- Job: a rail along each side of a 95 kg drawer-like battery, which rolls in and out of a vehicle on it.
- Datum: on the battery's side wall, halfway along it and 69 mm above the underside of the battery's floor, at the middle of the rail's thickness; x toward the far end of the bay, y out from the wall.
- The side wall is 3 mm aluminium sheet, 5052-H32, 760 mm long.
- Rollers: 30 mm across, at x = -330, -165, 0, 165 and 330 with the battery home; they touch from y = 7 to 33 and carry from below, with their tops 4 mm under the datum.
- Guide wall at y = 33; keep 3 mm of play. A keeper leaves 11 mm of height above the rollers.
- The bay ends at x = 385.
- A sprung lock pin, 10 mm across, stands at x = -390 and reaches in to y = 12; its last 6 mm taper to 6 mm across. It must hold the battery home. It must also catch it after 60 and 310 mm of withdrawal, yet let it go back in from there. A key holds the pin back while the battery first enters.
- Worst roller load: 700 N in a bump.
- Wet, gritty. 1,000 a year.

Rolling, guiding and latching all happen on one edge, so a single flat bar with a shaped outline does the work. It is cut by laser from 8 mm 6061-T6 and welded to the battery's wall.

Eight millimetres leave 3 mm under the keeper, and a width of 30 leaves 3 mm to the guide. A roller presses about 18.5 mm from the wall: 700 x 18.5 = 13 N m, which over some 40 mm of length gives 30 MPa. The wall takes the same moment, about half above the bar and half below. The stiff bar spreads it over some 100 mm, so the 3 mm sheet sees 6,500 / (100 x 3 x 3 / 6) = 43 MPa; even softened by the weld, 5052 yields only at about 65.

The near end is square at x = -385, so the pin drops in right behind it. The far end stops at 384 and tapers by 12 mm over its last 40, which finds the way in between the guides.

Two notches, 11 mm deep, lie at x = -325 and -75. Each has a straight wall that meets the pin on the way out, and a 22 mm ramp that lifts it on the way in. The second stops the battery at 310 mm, before its middle passes the last roller at 330.

The part in FreeCAD (millimetres):

```python
"""Pack runner. It leads in with a taper; its notches let the pack in, but not out."""

import FreeCAD as App
import Part
from FreeCAD import Vector

RUNNER = (30, 8)
RUNNER_END = 385
RUNNER_LEAD = (40, 12)
LATCH_D = 10
CATCH_TRAVELS = (60, 310)
CATCH_DEPTH = 11

(width, thickness), nose = RUNNER, RUNNER_END - 1
corners = [(-RUNNER_END, 0), (nose, 0), (nose, width - RUNNER_LEAD[1]), (nose - RUNNER_LEAD[0], width)]
for travel in reversed(CATCH_TRAVELS):
    notch = [(0, 0), (0, CATCH_DEPTH), (-LATCH_D, CATCH_DEPTH), (-LATCH_D - 2 * CATCH_DEPTH, 0)]
    corners += [(travel - RUNNER_END + x, width - depth) for x, depth in notch]
corners.append((-RUNNER_END, width))

points = [Vector(x, y, -thickness / 2) for x, y in corners]
runner = Part.Face(Part.makePolygon(points + points[:1])).extrude(Vector(0, 0, thickness))

result = runner
Part.show(result)
```
